- Closes the cell compartment of a toy: four AAA cells side by side, in a well 44 mm wide.
- Datum: lower edge of the lid's recess, y up; depths from the lid's outer face.
- Recess: 48.4 × 65.6 mm, 1.3 mm deep. Under its lower edge are two slots at x = ±11, 7.6 mm wide, 1.7 mm long, 1.1 to 2.6 mm deep; above that edge they open through the recess's floor up to y = 3.8, equally deep, to let hooks in.
- M2.5 threaded insert at (0, 58.6), its top sunk 5 mm deep. A hole at (0, 60.4), 3 mm across and also 5 mm deep, gives the loosened screw's tip room as the door slides. The screw is 8 mm long, threaded for 3 mm at the tip and waisted to 1.8 mm above.
- The largest cells, 10.5 mm across, come up to 2.5 mm below the outer face; their middle is at y = 29.
- EN IEC 62115 and ASTM F963: opens only with a tool, and the screw stays with the door. Cells must stay put in a drop.
- 40,000 a year, smoked like the lid.

One screw and two hooks close the door with a single tool action. The plate is 48 × 63.4 mm and 1.3 mm thick, flush with the lid, in the same smoked ABS.

Two hooks, 7 mm wide, reach 1.7 mm past the lower edge. The door is laid in and slid down 1.8 mm, and the hooks then catch about 1.5 mm under the lid. The recess is longer than the door by that slide and 0.4 mm of play.

The screw's eye is 2.1 mm. The 2.5 mm thread is driven through it once; after that the 1.8 mm waist turns freely and the thread cannot fall back out. The screw therefore stays on the door.

Two ribs across the inside reach to 2.4 mm below the outer face, 0.1 mm above the largest cells, and keep them down in a drop. Three shallow grooves give the thumb a hold. The mould parts at the inner face, which is also the top of the hooks, so no slide is needed.

CAD program (FreeCAD, mm):

```python
"""Battery door. The recess's lower edge, the datum, is at y = -46.6 here, and the lid's outer face at z = 20."""

import math
import FreeCAD as App
import Part
from FreeCAD import Vector

DRAFT = 1
CHAMFER = 0.3
BOX_D = 20
BOX_SEAM = 7
BOX_WALL = 1.3
CELL_D, CELL_L, CELL_PITCH = 10.3, 44.3, 11  # AAA, IEC LR03
CONTACT_T = 0.3
TAB_L = 2
TAB_ANGLE = 25
TAB_R = 1.2
TAB_RISE = CONTACT_T + TAB_R * (1 - math.cos(math.radians(TAB_ANGLE))) + TAB_L * math.sin(math.radians(TAB_ANGLE))
SPRING_L = 5
WELL_W, WELL_L, WELL_BOTTOM = 4 * CELL_PITCH, CONTACT_T + SPRING_L + CELL_L + TAB_RISE, -43
CELL_Y = WELL_BOTTOM + WELL_L / 2
CELL_Z = BOX_SEAM + CELL_D / 2
DOOR_W = 48
DOOR_BOTTOM = -46.4
DOOR_TOP = 17
DOOR_Z = BOX_D - BOX_WALL
DOOR_SCREW_Y, HOOK_X, HOOK_W, HOOK_L, HOOK_ROOT = 12, 11, 7, 1.7, 1.3
DOOR_EYE_D = 2.1


def outline(width, height, x, y, z, radius=0):
    """A level rectangle centred on (x, y), with rounded corners if it has a radius."""
    a, b = width / 2 - radius, height / 2 - radius
    centres = [Vector(x + a, y + b, z), Vector(x - a, y + b, z), Vector(x - a, y - b, z), Vector(x + a, y - b, z)]
    if not radius:
        return Part.makePolygon(centres + centres[:1])
    out = [Vector(radius, 0, 0), Vector(0, radius, 0), Vector(-radius, 0, 0), Vector(0, -radius, 0)]
    edges = []
    for i, centre in enumerate(centres):
        j = (i + 1) % 4
        edges.append(Part.makeCircle(radius, centre, Vector(0, 0, 1), 90 * i, 90 * (i + 1)))
        edges.append(Part.LineSegment(centre + out[j], centres[j] + out[j]).toShape())
    return Part.Wire(edges)


def pad(width, height, root, tip, at=((0, 0),), radius=0):
    """Rectangular pads, or pockets, from z = root, where they have their size, to z = tip, narrowing by the draft."""
    inset = abs(tip - root) * math.tan(math.radians(DRAFT))
    pads = []
    for x, y in at:
        base = outline(width, height, x, y, root, radius)
        end = outline(width - 2 * inset, height - 2 * inset, x, y, tip, radius - inset if radius else 0)
        pads.append(Part.makeLoft([base, end], True, True))
    return pads


door = pad(DOOR_W, DOOR_TOP - DOOR_BOTTOM, DOOR_Z, BOX_D, [(0, (DOOR_TOP + DOOR_BOTTOM) / 2)], 1)[0]
hooks = pad(HOOK_W, HOOK_L + HOOK_ROOT, DOOR_Z, DOOR_Z - 1.3, [(side * HOOK_X, DOOR_BOTTOM + (HOOK_ROOT - HOOK_L) / 2) for side in (-1, 1)])
ribs = pad(WELL_W - 2, 1.2, DOOR_Z, CELL_Z + CELL_D / 2 + 0.3, [(0, CELL_Y + side * 12) for side in (-1, 1)])  # ribs over the cells
part = door.multiFuse(hooks + ribs).removeSplitter()

grip = pad(16, 1.2, BOX_D, BOX_D - 0.4, [(0, DOOR_BOTTOM + 6 + 2.5 * k) for k in range(3)])  # thumb grip
for groove in grip:
    part = part.cut(groove)

eye = Part.makeCylinder(DOOR_EYE_D / 2, BOX_WALL, Vector(0, DOOR_SCREW_Y, DOOR_Z))
lead_in = Part.makeCone(DOOR_EYE_D / 2, DOOR_EYE_D / 2 + CHAMFER, CHAMFER, Vector(0, DOOR_SCREW_Y, BOX_D - CHAMFER))
part = part.cut(eye).cut(lead_in)

result = part
Part.show(result)
```
